- Carries a 3 kg camera or sensor inside a drone, on four rubber dampers.
- Datum: the centre between two 15 mm rails that run lengthwise at x = ±30 mm.
- Four rail clamps support it from below at (±30, ±40), 11 mm above the rails' axes. Each is 28 mm wide, 8 mm long and tapped M3 at 10.5 mm either side of its rail.
- Dampers: grommets that snap into 10 mm holes in 2 mm sheet.
- The camera looks down between the rails, which leave 45 mm clear.
- Payloads are up to 120 mm wide; the tray should not be wider.
- Worst load: a 5 g landing, 147 N in all.
- 100 a year.

The dampers call for 2 mm sheet, so the question is whether a flat plate of that thickness is stiff enough round a large lens opening. I use phenolic laminate, routed, 110 × 96 mm with rounded corners.

The window is 46 × 64 mm: just wider than the gap between the rails, so the tray never narrows the view, and short enough to leave 6 mm of sheet beside the clamp bolts.

The dampers sit at (±45, ±22), outside the window and close to the clamps. In the landing each takes 37 N, 14 mm from the nearest clamp's edge. The strip beside the window is 32 mm wide, or 22 mm at the damper hole, so it sees 37 × 14 / 14.7 mm³ = 35 MPa, which the laminate stands. With a modulus of about 7 GPa and 21.3 mm⁴, the strip sags 37 × 14 × (3 × 72² − 4 × 14²) / (24 × 7000 × 21.3) = 2.1 mm midway between the clamps. The rails lie 11 − 7.5 = 3.5 mm below it, so it is stiff enough not to strike them. Eight M3 clearance holes match the clamps.

CAD program (build123d, mm):

```python
"""Payload tray. The payload stands on its four dampers, and looks down through the window, between the rails. z = 0 is the tray's underside, 11 mm above the rails' axes."""

from build123d import *

M3_CLEAR = 3.4
PLATE_T = 2
RAIL_X = 30
RAIL_BOLT_Y = 10.5
RAIL_CLAMP_AT = 40
PAYLOAD_TRAY, LENS_WINDOW, DAMPER_GRID = (110, 96), (46, 64), (90, 44)
GROMMET = (6, 10, 12)


def grid(x, y):
    """Four places, mirrored about both axes."""
    return [(i * x, j * y) for i in (-1, 1) for j in (-1, 1)]


RAIL_CLAMPS = grid(RAIL_X, RAIL_CLAMP_AT)
TRAY_BOLTS = [(x + dx, y) for x, y in RAIL_CLAMPS for dx in (-RAIL_BOLT_Y, RAIL_BOLT_Y)]
DAMPERS = grid(DAMPER_GRID[0] / 2, DAMPER_GRID[1] / 2)

with BuildPart() as tray:
    with BuildSketch():
        RectangleRounded(*PAYLOAD_TRAY, 8)
        RectangleRounded(*LENS_WINDOW, 8, mode=Mode.SUBTRACT)
    extrude(amount=PLATE_T)
    with Locations(*TRAY_BOLTS):
        Hole(M3_CLEAR / 2)
    with Locations(*DAMPERS):
        Hole(GROMMET[1] / 2)

result = tray.part
```
